Power and signal cables run lengthwise through the middle of a heavy driverless vehicle. This part carries them from one end of the frame to mid-length.

- Datum: outer face of the end plate, y = 0, and the sill of its window, z = 0.
- Three 15 mm steel plates cross the run, starting at y = 0, 885 and 1,100. Each has a window 240 wide and 110 high, with its sill at z = 0.
- A matching run arrives from the other end at y = 1,950.
- At one end of the frame the run also passes between steel saddles of the axle, 230 apart, at y = 105 to 125 and 775 to 795. They reach down to z = 20.
- From y = 1,115 onward a floor sheet lies 3 mm below z = 0; the part must not rattle on it.
- Cables weigh about 10 kg/m. They enter and leave upward at many places.
- Outdoor vehicle, with spray from below.
- 60 a year.

The cables leave upward anywhere, so an open channel suits better than a tube. I cut it from 3 mm S235 and bend it twice, 220 wide and 50 high. That passes the 240 windows with 10 mm each side and the axle's saddles with 5, and leaves 60 mm above the walls in the windows for cables that climb out.

It is 1,949 long, which leaves 1 mm to mid-length for the matching run. It is welded to the three plates and painted with the frame. Beyond the last plate it overhangs 834 mm. The bent-up walls carry that: with I = 176,000 mm⁴ and 17 kg/m of tray and cable, the tip sinks about 0.3 mm, well short of the floor sheet 3 mm below. No extra bracket is needed at mid-length. In a plain floor, spray that gets in would lie round the cables and could leave only at the two ends, and cable ties would find no hold. So the floor has rows of four 12 mm holes, 30 and 80 mm to either side of its middle, at y = 150, 450, 750, 1,000, 1,250, 1,550 and 1,850. They clear the three plates, drain the channel and take the ties. They are cut with the blank and deburred, since cables lie on them. At a row, I falls to 166,000 mm⁴; even if it did so all along, the tip would still sink only 0.3 mm. Over the floor sheet the ties are threaded from above and pass through the 3 mm gap, so they may be 1.5 mm thick at most, which leaves 1.2 mm at the tip.

CAD program (CadQuery, mm):

```python
"""Cable tray."""

import cadquery as cq

WHEEL_Y = 1500
BULKHEAD, WHEEL_BAY = 15, 435
END_BAY_Y = WHEEL_Y + WHEEL_BAY + BULKHEAD
TRAY_WIDTH = 220
TRAY_HEIGHT = 50
SHEET, SHEET_RADIUS = 3, 3
TRAY_HOLE, TRAY_HOLE_XS = 12, (-80, -30, 30, 80)  # they drain the floor and take cable ties
TRAY_HOLE_YS = (150, 450, 750, 1000, 1250, 1550, 1850)  # clear of the three plates

half = TRAY_WIDTH / 2
tray = (
    cq.Workplane("XZ")
    .polyline([
        (-half, TRAY_HEIGHT),
        (-half, 0),
        (half, 0),
        (half, TRAY_HEIGHT),
        (half - SHEET, TRAY_HEIGHT),
        (half - SHEET, SHEET),
        (-half + SHEET, SHEET),
        (-half + SHEET, TRAY_HEIGHT),
    ])
    .close()
    .extrude(-(END_BAY_Y - 1))
    .edges("|Y")
    .edges(cq.selectors.BoxSelector((-half, 0, SHEET / 2), (half, END_BAY_Y, SHEET * 2)))
    .fillet(SHEET_RADIUS)
    .edges("|Y")
    .edges("<Z")
    .fillet(SHEET_RADIUS + SHEET)
)

holes = (
    cq.Workplane("XY")
    .pushPoints([(x, y) for y in TRAY_HOLE_YS for x in TRAY_HOLE_XS])
    .circle(TRAY_HOLE / 2)
    .extrude(SHEET)
)

result = tray.cut(holes)
```
